The suction of a hand-held crumb vacuum comes from one small fan wheel on a motor shaft. Datum: the chamber's flat roof, measuring downward on the shaft's axis.

- Shaft: 2 mm, tip 7.3 mm below the roof. A straight knurl, 2.2 mm over its teeth, covers 4.5 mm and ends 1 mm short of the tip.
- Floor of the chamber: 10.2 mm below the roof, with a central 24 mm air inlet.
- Sides: free to 31 mm radius; air leaves through windows on two opposite sides.
- Speed 11,500 rpm, anticlockwise from above.
- Torque 1.4 mN m running, 6.4 mN m stalled.
- Suction wanted: 400 Pa.
- The air is filtered, dry and at room temperature.
- It goes on once, from below, and is never removed.
- Yearly need: 30,000 wheels.

Suction follows tip speed. A 45 mm wheel has its vane tips at 22 mm radius and 26.5 m/s, so 400 Pa is 0.48 of ρu². That is plausible for backward-curved vanes but has to be tested.

Six vanes hang from a 1.2 mm back disc with no lower shroud, so an injection mould opens straight along the axis. They start near 8 mm radius, inside the inlet's edge, and thin from 1.3 to about 1.0 mm for draft. The wheel is 8 mm high, which leaves 1.1 mm to roof and floor.

ABS is strong enough: the rim stress is about ρv² = 1,050 × 27² = 0.8 MPa.

The hub is 5 mm across with a 1.98 mm blind bore, 6.2 mm deep. The knurl cuts into it and carries the torque, while the shaft's tip seats on the bore's floor and sets the height. A countersink starts the shaft.

The part in CadQuery (millimetres):

```python
"""Impeller. Backward-curved vanes hang from a disc; z = 0 is its back."""

from math import cos, radians, sin
import cadquery as cq

THIN = 1.2
MOTOR_Z = 0.8
NOSE_L = 1.6
SHAFT_D = 2
SHAFT_L = 8.1
FAN_D, FAN_H, FAN_Z, FAN_BORE, HUB_D = 45, 8, -2.7, 1.98, 5
VANES, VANE_T, VANE_LINE = 6, 1.3, ((8, 0), (15, -27), (21.4, -47))


def polar(r, angle):
    return r * cos(radians(angle)), r * sin(radians(angle))


impeller = cq.Workplane("XY").circle(FAN_D / 2).extrude(-THIN)

hub = (
    cq.Workplane("XZ")
    .polyline([(0, -THIN), (HUB_D / 2 + 0.3, -THIN), (HUB_D / 2, -FAN_H), (0, -FAN_H)])
    .close()
    .revolve(360, (0, 0, 0), (0, 1, 0))
    .faces("<Z")
    .edges()
    .fillet(1)
)
impeller = impeller.union(hub)

start, middle, end = [polar(r, angle) for r, angle in VANE_LINE]
vane = (
    cq.Workplane("XY", origin=(0, 0, -THIN))
    .moveTo(*start)
    .threePointArc(middle, end)
    .offset2D(VANE_T / 2)
    .extrude(THIN - FAN_H, taper=1.2)
)
for i in range(VANES):
    impeller = impeller.union(vane.rotate((0, 0, 0), (0, 0, 1), i * 360 / VANES))

# the roots of the hub and vanes, without the disc's rim
impeller = (
    impeller.edges()
    .filter(lambda e: abs(e.Center().z + THIN) < 0.01 and e.Length() < FAN_D)
    .fillet(0.3)
)

impeller = (
    impeller.faces(">Z")
    .workplane(origin=(0, 0, 0))
    .cskHole(FAN_BORE, SHAFT_D + 0.6, 90, depth=FAN_Z - MOTOR_Z + NOSE_L + SHAFT_L)  # the shaft's tip seats on its floor
)

result = impeller
```
